Staff need a grip on top of a rail robot to pull it along by hand when it has stopped. It stands on a 2 mm aluminium roof with two fixing points 96 mm apart, 21 mm from the roof's edge, and may rise no more than 40 mm. Four fingers must fit under it, it must bear a pull of 300 N in any direction, and its fixings should not be removable from outside. The hall is dry, and we need 300 a year.

A single bent rod gives a smooth grip with no joints. It is 10 mm stainless 304, which needs no coating where hands would wear it off.

The legs stand 96 mm apart, so 86 mm remain between them for four fingers; the bar is straight for 66 mm of that. The bar's axis is 30 mm up, which leaves 25 mm below it and puts its top at 35 mm. The bends have a 15 mm radius on the axis, one and a half times the rod's diameter.

Both ends are tapped M5, 10 mm deep, and screwed from under the roof, so nothing can be undone from outside.

The worst pull is sideways at the bar: 150 N x 30 mm on each leg. At the threaded foot, with 92 mm³ of section modulus, that is 49 MPa, far below the steel's yield. The thin roof is weaker than the handle and should be tested at this pull.

The model, in FreeCAD:

```python
"""Handle."""

import math

import FreeCAD as App
import Part
from FreeCAD import Vector

PITCH = {3: 0.5, 4: 0.7, 5: 0.8, 6: 1.0, 16: 2.0}  # ISO metric coarse
HANDLE_SPAN = 96
HANDLE_H = 30
HANDLE_D = 10
HANDLE_R = 15


def drilled(body, d, mouths, way, depth):
    return body.cut([Part.makeCylinder(d / 2, depth, mouth, way) for mouth in mouths])


def tapped(body, size, mouths, way, depth):
    """Blind threads; the core hole runs on for three pitches."""
    body = drilled(body, size, mouths, way, depth)
    return drilled(body, size - PITCH[size], mouths, way, depth + 3 * PITCH[size])


half = HANDLE_SPAN / 2
bend_x = half - HANDLE_R
bend_z = HANDLE_H - HANDLE_R
mid = HANDLE_R * math.sqrt(0.5)

path = Part.Wire([
    Part.LineSegment(Vector(-half, 0, 0), Vector(-half, 0, bend_z)).toShape(),
    Part.Arc(
        Vector(-half, 0, bend_z),
        Vector(-bend_x - mid, 0, bend_z + mid),
        Vector(-bend_x, 0, HANDLE_H),
    ).toShape(),
    Part.LineSegment(Vector(-bend_x, 0, HANDLE_H), Vector(bend_x, 0, HANDLE_H)).toShape(),
    Part.Arc(
        Vector(bend_x, 0, HANDLE_H),
        Vector(bend_x + mid, 0, bend_z + mid),
        Vector(half, 0, bend_z),
    ).toShape(),
    Part.LineSegment(Vector(half, 0, bend_z), Vector(half, 0, 0)).toShape(),
])
profile = Part.Wire(Part.makeCircle(HANDLE_D / 2, Vector(-half, 0, 0), Vector(0, 0, 1)))
handle = path.makePipeShell([profile], True, False)
handle = tapped(handle, 5, [Vector(x, 0, 0) for x in (-half, half)], Vector(0, 0, 1), 10)

result = handle
Part.show(result)
```
